At the tail of a small drone, this part holds two antennas on two upright posts, 22 mm apart and 35 mm tall between two plates. The posts are 6 mm thick, with knurled ends 7.5 mm thick and 5.5 mm long. Measured from the posts' axes towards the rear and from the lower plate up, an SMA jack's flange sits centred at (14.5, 18) and points back, 32.5° above level. The flange is 16 x 7 mm with M2 screws 12.2 mm apart; a 4 mm tail goes 7 mm in. It carries a 10 g antenna that reaches 116 mm out and gets knocked, and takes the torque of screwing it on. A second antenna with a 4.5 mm round base lies crosswise at (12, 5); its thin lead, already fitted, leaves the middle of the base sideways and runs forward. A transmitter stands 9 mm ahead of the posts. 2,000 a year.

The long antenna is a lever on its jack, so the holder should yield in a knock. Soft polyurethane does, and at this volume a mould makes each piece in far less time than printing.

Two sleeves slide over the posts. Their bores are cored from both ends and narrow from 7.5 mm to 7.2 mm halfway, so they squeeze the knurls and clear the waists. Behind them is a hood with 2.4 mm walls, open in front and below, which lets the core out and the cables in.

The hood's sloping face carries the jack. A ledge under the flange keeps it from turning while the antenna is screwed on. The jack's three holes are formed by a slide that moves level, so they are oblong in the slope. Another slide forms the 4.3 mm cross hole, which stretches over the 4.5 mm base and grips it. A 1.6 mm slit up one wall admits that antenna's lead.

The part in build123d (millimetres):

```python
"""Antenna holder. A hood for the antenna jack, open in front and below, on two sleeves.

The posts' axes stand at y = 95 and the lower plate's top is at z = 10; +y is the rear, +x the left.
"""

import math
from build123d import *

LOW = (Align.CENTER, Align.CENTER, Align.MIN)
M2_CLEAR = 2.2
FOOT_H = 10
STANDOFF_L = 35
ARM_Z = FOOT_H
STANDOFFS = [(14.5, -75), (14.5, -33), (16.5, 37), (11, 95)]
KNURL_D = 7.5
SLEEVE_D, HOLDER_W, HOLDER_FRONT, HOLDER_BACK, HOLDER_TOP, HOLDER_WALL, HOLDER_MOUTH = 11.6, 26, 97, 113, 38, 2.4, 8.8
HOOD_DRAFT, SLEEVE_DRAFT, BORE_DRAFT = 1.5, 1, 0.5
MOUTH_DRAFT = 4  # between the sleeves, where core and cavity shut on each other
JACK_HOLE_D, WHIP_HOLE_D, WHIP_SLIT_W = 4.4, 4.3, 1.6
ANTENNA_Y = 109.5
ANTENNA_Z = 28
ANTENNA_RISE = 32.5
FLANGE_W = 7
FLANGE_PITCH = 12.2
WHIP_Y = 107
WHIP_Z = 15


def pairs(places):
    return [(side * x, y) for x, y in places for side in (-1, 1)]


def turned(profile):
    """A body of revolution about z from (radius, z) corners."""
    with BuildPart(mode=Mode.PRIVATE) as body:
        with BuildSketch(Plane.XZ):
            with BuildLine():
                Polyline(profile, close=True)
            make_face()
        revolve(axis=Axis.Z)
    return body.part


def antenna_plane():
    """The holder's sloping face: z runs up the video antenna."""
    rise = math.radians(ANTENNA_RISE)
    return Plane((0, ANTENNA_Y, ANTENNA_Z), x_dir=(1, 0, 0), z_dir=(0, math.cos(rise), math.sin(rise)))


def holder_hood(wall=0.0):
    """The hood, with a ledge that keeps the jack's flange from turning; with a wall, the room inside it, which narrows to a mouth between the sleeves."""
    half, back = HOLDER_W / 2 - wall, HOLDER_BACK - wall
    front = [(HOLDER_MOUTH / 2, HOLDER_FRONT), (half, HOLDER_FRONT + 6)] if wall else [(half, HOLDER_FRONT)]
    with BuildPart(mode=Mode.PRIVATE) as hood:
        with BuildSketch(Plane.XY.offset(ARM_Z)):
            Polygon(*front, (half, back), (-half, back), *[(-x, y) for x, y in reversed(front)], align=None)
        extrude(amount=HOLDER_TOP - wall - ARM_Z, taper=HOOD_DRAFT)
        with BuildSketch(antenna_plane().offset(-wall)):
            with Locations((0, HOLDER_W if wall else FLANGE_W / 2 + 0.1)):
                Rectangle(2 * HOLDER_W, 2 * HOLDER_W, align=(Align.CENTER, Align.MAX))
        extrude(amount=HOLDER_W, mode=Mode.SUBTRACT)
        lean = math.radians(MOUTH_DRAFT)
        split(bisect_by=Plane((0, HOLDER_FRONT, ARM_Z), z_dir=(0, math.cos(lean), -math.sin(lean))))
    return hood.part


def sleeve_bore():
    """Cored from both ends; it grips the standoff's knurls."""
    end = KNURL_D / 2
    waist = end - STANDOFF_L / 2 * math.tan(math.radians(BORE_DRAFT))
    return turned([(0, 0), (end, 0), (waist, STANDOFF_L / 2), (end, STANDOFF_L), (0, STANDOFF_L)])


def jack_holes(length=HOLDER_W):
    """For the jack's tail and its two screws. They are cored level from behind, and so are oblong in the sloping wall."""
    rise, middle = math.radians(ANTENNA_RISE), antenna_plane().offset(-HOLDER_WALL / 2).origin
    with BuildPart(mode=Mode.PRIVATE) as holes:
        with BuildSketch(Plane.XZ.offset(1.5 * HOLDER_WALL - middle.Y)):
            for x, d in ((-FLANGE_PITCH / 2, M2_CLEAR), (0, JACK_HOLE_D), (FLANGE_PITCH / 2, M2_CLEAR)):
                with Locations((x, middle.Z)):
                    SlotOverall(d * math.cos(rise) + HOLDER_WALL * math.sin(rise), d, rotation=90)
        extrude(amount=-length)
    return holes.part


def whip_slit():
    """In the left wall: the whip goes in with its lead hanging down through it, and is then turned."""
    with BuildPart(mode=Mode.PRIVATE) as slit:
        with BuildSketch(Plane.YZ):
            Polygon((WHIP_Y - WHIP_SLIT_W / 2 - 0.2, ARM_Z), (WHIP_Y + WHIP_SLIT_W / 2 + 0.2, ARM_Z), (WHIP_Y + WHIP_SLIT_W / 2, WHIP_Z), (WHIP_Y - WHIP_SLIT_W / 2, WHIP_Z), align=None)
        extrude(amount=HOLDER_W / 2)
    return slit.part


with BuildPart() as holder:
    add(holder_hood())
    add(holder_hood(HOLDER_WALL), mode=Mode.SUBTRACT)
    with Locations([(x, y, ARM_Z) for x, y in pairs(STANDOFFS[3:])]):
        Cone(SLEEVE_D / 2, SLEEVE_D / 2 - STANDOFF_L * math.tan(math.radians(SLEEVE_DRAFT)), STANDOFF_L, align=LOW)
        add(sleeve_bore(), mode=Mode.SUBTRACT)
    add(jack_holes(), mode=Mode.SUBTRACT)
    add(whip_slit(), mode=Mode.SUBTRACT)
    with Locations((0, WHIP_Y, WHIP_Z)):
        Cylinder(WHIP_HOLE_D / 2, HOLDER_W, rotation=(0, 90, 0), mode=Mode.SUBTRACT)

result = holder.part
```
